A short shaft inside a robot's wrist takes the drive from a spur gear at its rear to a mitre gear at its front.

Distances are measured backward from the point where the mitre gears' axes cross.

- Mitre gear: hub from 18 to 35, bore 9.97, pressed on. Its teeth mesh at a mean radius of 15.5, and 15.5 behind the crossing point. Its thrust pushes rearward
- Front ball bearing 12 × 24 × 6: from 44 to 50
- Rear ball bearing, same size: from 95 to 101. Its outer ring is held from behind and takes the thrust
- Spur gear: from 109 to 121, bore 9.99, slid on warm at 120 °C
- Both gears have keyways for 3 wide keys to DIN 6885
- The closing plate lies at 125
- Peak torque 1.2 N m, reversing, at up to 4,800 rpm

The bearings go on from their own ends. Greased for life. 100 a year.

Thrust sets the steps. The mitre gear's hub rests on a small step at 35, and a 15 diameter middle passes the push to the rear bearing at 95. The same middle gives the front bearing its shoulder at 50.

From there the shaft only gets thinner toward both ends, 12 for the bearings and 10 for the gears, so each part goes on from its own side. The shaft is 105 long and ends 3 before the closing plate.

Strength is no issue. Under a keyway 8.2 remains, and the torque gives 16 × 1,200 / (π × 8.2³) = 11 MPa. The mitre gear also bends the shaft: its teeth push sideways with 1,200 / 15.5 = 77 N, 19.5 ahead of the step at 35, which gives 32 × 77 × 19.5 / (π × 8.2³) = 28 MPa. Together that is √(28² + 3 × 11²) = 34 MPa. Tripled for the keyway's corners and the pressed hub, it is still under half of the 250 MPa or so that C45 bears in reversed bending. C45 turned from both ends in a collet therefore needs no hardening.

At 4,800 rpm the fits matter more. The bearing seats are ground 0.01 over 12, a light press. The gears' seats must be ground too, to between 9.994 and 10: the spur gear is then 0.004 to 0.01 tight, and at 120 °C its bore grows by 10 × 100 × 0.0000115 = 0.0115, just enough to slide on. The two keyways are 10 long and 1.8 deep, milled on the same side.

The model, in FreeCAD:

```python
"""Lay shaft. The mitre gears' axes cross at the origin, and z runs along the shaft toward the mitre gear, so distances backward are negative; FRONT here is the side with the keyways."""

import FreeCAD as App
import Part
from FreeCAD import Vector

FRONT = Vector(1, 0, 0)
UP = Vector(0, 0, 1)
LIGHT_PRESS = 0.01


LAY_SHAFT = [(9, -122), (10, -121.5), (10, -109), (11.4, -109), (12 + LIGHT_PRESS, -108.5), (12 + LIGHT_PRESS, -95), (15, -95), (15, -50), (12 + LIGHT_PRESS, -50), (12 + LIGHT_PRESS, -35.5), (11.4, -35), (10, -35), (10, -17.5), (9, -17), (0, -17), (0, -122)]
LAY_KEY, LAY_KEY_ZS, LAY_KEY_FLOOR = (10, 3, 3), (-115.5, -27), 3.2  # DIN 6885 A 3 x 3 x 10


def turn(profile):
    """Revolves corners (diameter, z) about the z axis."""
    points = [Vector(diameter / 2, 0, z) for diameter, z in profile]
    face = Part.Face(Part.makePolygon(points + points[:1]))
    return face.revolve(Vector(0, 0, 0), UP, 360)


def keyway(z):
    """The round-ended slot for a key centred at z, from its floor outward."""
    length, width, height = LAY_KEY
    x, r = LAY_KEY_FLOOR, width / 2
    low, high = z - length / 2 + r, z + length / 2 - r
    wire = Part.Wire([
        Part.LineSegment(Vector(x, -r, low), Vector(x, -r, high)).toShape(),
        Part.Arc(Vector(x, -r, high), Vector(x, 0, high + r), Vector(x, r, high)).toShape(),
        Part.LineSegment(Vector(x, r, high), Vector(x, r, low)).toShape(),
        Part.Arc(Vector(x, r, low), Vector(x, 0, low - r), Vector(x, -r, low)).toShape(),
    ])
    return Part.Face(wire).extrude(FRONT * height)


def make_lay_shaft():
    shaft = turn(LAY_SHAFT)
    for z in LAY_KEY_ZS:
        shaft = shaft.cut(keyway(z))
    return shaft


result = make_lay_shaft()
Part.show(result)
```
